- End fitting of a drone's folding arm. It joins a carbon tube, 30 mm outside and 28 mm inside, to a hinge. The tube has a 3.3 mm rivet hole in its underside, 21.5 mm from its end.
- Datum: the arm's axis at the joint plane. The fixed side has a flat face there, 36 mm across.
- A 4 mm hardened pin lies crosswise in that plane, 12 mm below the axis. It is fixed in two lugs of 4 mm radius with a 9.2 mm slot between them.
- The arm folds down 90 degrees. A stop face on the fixed side stands 4.1 mm inboard of the pin's axis.
- A union nut with a 33.2 mm eye pulls inward on a shoulder 5.5 mm outboard of the joint plane.
- Leads with a plug pass through a 14 mm way, which a glued-in plastic bush lines to 11.6 mm.
- The rotor, 350 mm out, lifts with up to 88 N.
- 300 a year.

At the joint the rotor's lift makes 88 x 0.35 = 31 N m. The tube's bore limits the fitting to a thin spigot, so I choose 7075-T6 for its strength and turn it, then mill the hinge.

The spigot is 27.7 mm across and 36 mm long, with 0.15 mm of glue all round and a rivet hole. Its section modulus is 611 mm3, so plain bending at its root is 88 x 329 / 611 = 47 MPa, before the rise at the shoulder.

A 36 mm flange gives the nut its shoulder, and the 33 mm body lets it slide past. A 9 mm tongue fits the slot, with pockets beside it for the lugs. A flat 4 mm below the pin meets the stop at 90.8 degrees.

A 5.5 mm web with the 14 mm lead way stiffens the joint end. Behind it the bore is recessed to save mass.

The part in CadQuery (millimetres):

```python
"""Ferrule."""

import cadquery as cq

RIVET_HOLE = 3.3
NOSE_D = 38
WEB = 5.5
WIRE_BORE = 14
WIRE_EDGE = 0.6
FERRULE_RECESS = (7.5, 17.5, 30.4)
RELIEF_D = 36
PIN_Z = -12
KNUCKLE_R = 4
TONGUE_W = 9
KNUCKLE_PLAY = 0.1
PIN_RUN = 4.03
FERRULE_FLAT = 8
FERRULE_D, FERRULE_L, FERRULE_FLANGE, SPIGOT_D, SPIGOT_L, FERRULE_BORE = 33, 21, 5.5, 27.7, 36, 25.4
TUBE_D = 30
FERRULE_RIVET = 42.5


def widened(start, end, d, bore):
    """Where a bore widens, from the outer end inward."""
    flank = (d - bore) / 2
    return [(end, bore), (end - flank, d), (start + flank, d), (start, bore)]


FERRULE_OUTSIDE = [(-KNUCKLE_R, RELIEF_D), (FERRULE_FLANGE, RELIEF_D), (FERRULE_FLANGE, FERRULE_D), (FERRULE_L - 1, FERRULE_D), (FERRULE_L, FERRULE_D - 2),
                   (FERRULE_L, SPIGOT_D), (FERRULE_L + SPIGOT_L - 1, SPIGOT_D), (FERRULE_L + SPIGOT_L, SPIGOT_D - 1)]
FERRULE_INSIDE = [(FERRULE_L + SPIGOT_L, FERRULE_BORE), *widened(*FERRULE_RECESS, FERRULE_BORE), (WEB, FERRULE_BORE), (WEB, WIRE_BORE),
                  (WIRE_EDGE, WIRE_BORE), (0, WIRE_BORE + 2 * WIRE_EDGE), (-KNUCKLE_R, WIRE_BORE + 2 * WIRE_EDGE)]
LUG_ROOM, LUG_CORNER = PIN_Z + KNUCKLE_R + 2.2, 2  # top of the ferrule's pockets for the stub's lugs


def knuckle(flat):
    """What is cut from a turned end to leave the hinge's knuckle, and the flat under it that stops the folded arm."""
    barrel = cq.Workplane("XZ").center(0, PIN_Z).circle(KNUCKLE_R).extrude(NOSE_D, both=True)
    under = (
        cq.Workplane("XZ")
        .center(flat / 2, PIN_Z - KNUCKLE_R - 3)
        .rect(flat, 6)
        .extrude(NOSE_D, both=True)
    )
    return (
        cq.Workplane("XZ")
        .center(-KNUCKLE_R, 0)
        .rect(2 * KNUCKLE_R, 2 * NOSE_D)
        .extrude(NOSE_D, both=True)
        .cut(barrel)
        .union(under)
    )


ferrule = (
    cq.Workplane("XZ")
    .polyline([(a, d / 2) for a, d in FERRULE_OUTSIDE + FERRULE_INSIDE])
    .close()
    .revolve(360, (0, 0, 0), (1, 0, 0))
    .cut(knuckle(FERRULE_FLAT))
)

lug_pockets = (
    cq.Sketch()
    .push([(i * (TONGUE_W / 2 + 10), LUG_ROOM - 10) for i in (1, -1)])
    .rect(20, 20)
    .reset()
    .vertices()
    .fillet(LUG_CORNER)
)
ferrule = ferrule.cut(
    cq.Workplane("YZ", origin=(KNUCKLE_R + KNUCKLE_PLAY, 0, 0))
    .placeSketch(lug_pockets)
    .extrude(-3 * KNUCKLE_R)
)

pin = cq.Workplane("XZ", origin=(0, 0, PIN_Z)).circle(PIN_RUN / 2).extrude(NOSE_D / 2, both=True)
rivet = cq.Workplane("XY", origin=(FERRULE_RIVET, 0, 0)).circle(RIVET_HOLE / 2).extrude(-TUBE_D)

result = ferrule.cut(pin).cut(rivet)
```
